Keep an aluminium piston from rubbing in its aluminium cylinder: that is all this ring does. The bore is 32 mm, honed and anodised. The piston, 31.7 mm across, has a step at its lower end, 28.96 mm in diameter and 3 mm high, where the ring sits. A shoulder closes the step above, and a 31 mm magnet closes it below, so the ring can't escape.

The ring slides 14.5 mm each way, 60 times a minute, on grease put in once at assembly. Two levers pull the piston's rod evenly from both sides, so the side load is small. Temperatures run from −10 to 60 °C, and it must not jam at the hot end. We need 2,000 a year.

Acetal slides well on anodised aluminium with little grease, so I turn the ring from acetal tube. Its outside is 31.9 mm. That leaves 0.05 mm all round in the bore, against 0.15 mm for the piston, so the plastic touches first.

The danger is heat. Acetal grows more than aluminium, and from 20 to 60 °C the difference round the ring is about 0.35 mm. A closed ring would use up its clearance. I cut one slit of 1.5 mm through it, which takes the growth with plenty left.

The 29 mm bore slips over the step with 0.04 mm of play. The ring is 2.85 mm high, 0.15 mm less than its step, so it isn't clamped. All rims are chamfered by 0.3 mm for fitting.

CAD program (FreeCAD, mm):

```python
"""Guide ring."""

import FreeCAD as App
import Part
from FreeCAD import Vector

EDGE = 0.3
GUIDE_D, GUIDE_BORE, GUIDE_H, GUIDE_FLOAT = 31.9, 29, 3, 0.15
GUIDE_SLIT = 1.5  # the acetal grows 0.35 round the bore at 60 C


def turned(profile):
    """A solid of revolution about Z, from its (radius, z) corners."""
    # drawn on the -X side, so that the seam falls in the slit
    points = [Vector(-r, 0, z) for r, z in profile]
    section = Part.Face(Part.makePolygon(points + points[:1]))
    return section.revolve(Vector(0, 0, 0), Vector(0, 0, 1), 360)


def sleeve_profiles(d, bore, length, lead):
    r, i = d / 2, bore / 2
    return [(r - lead, 0), (r, lead), (r, length - lead), (r - lead, length)], [(i + lead, 0), (i, lead), (i, length - lead), (i + lead, length)]


def guide_ring_profiles():
    return sleeve_profiles(GUIDE_D, GUIDE_BORE, GUIDE_H - GUIDE_FLOAT, EDGE)


def hollow(outside, inside):
    return turned(outside + inside[::-1])


part = hollow(*guide_ring_profiles())
slit = Part.makeBox(GUIDE_D, GUIDE_SLIT, 2 * GUIDE_H, Vector(-GUIDE_D, -GUIDE_SLIT / 2, -GUIDE_H))

result = part.cut(slit)
Part.show(result)
```
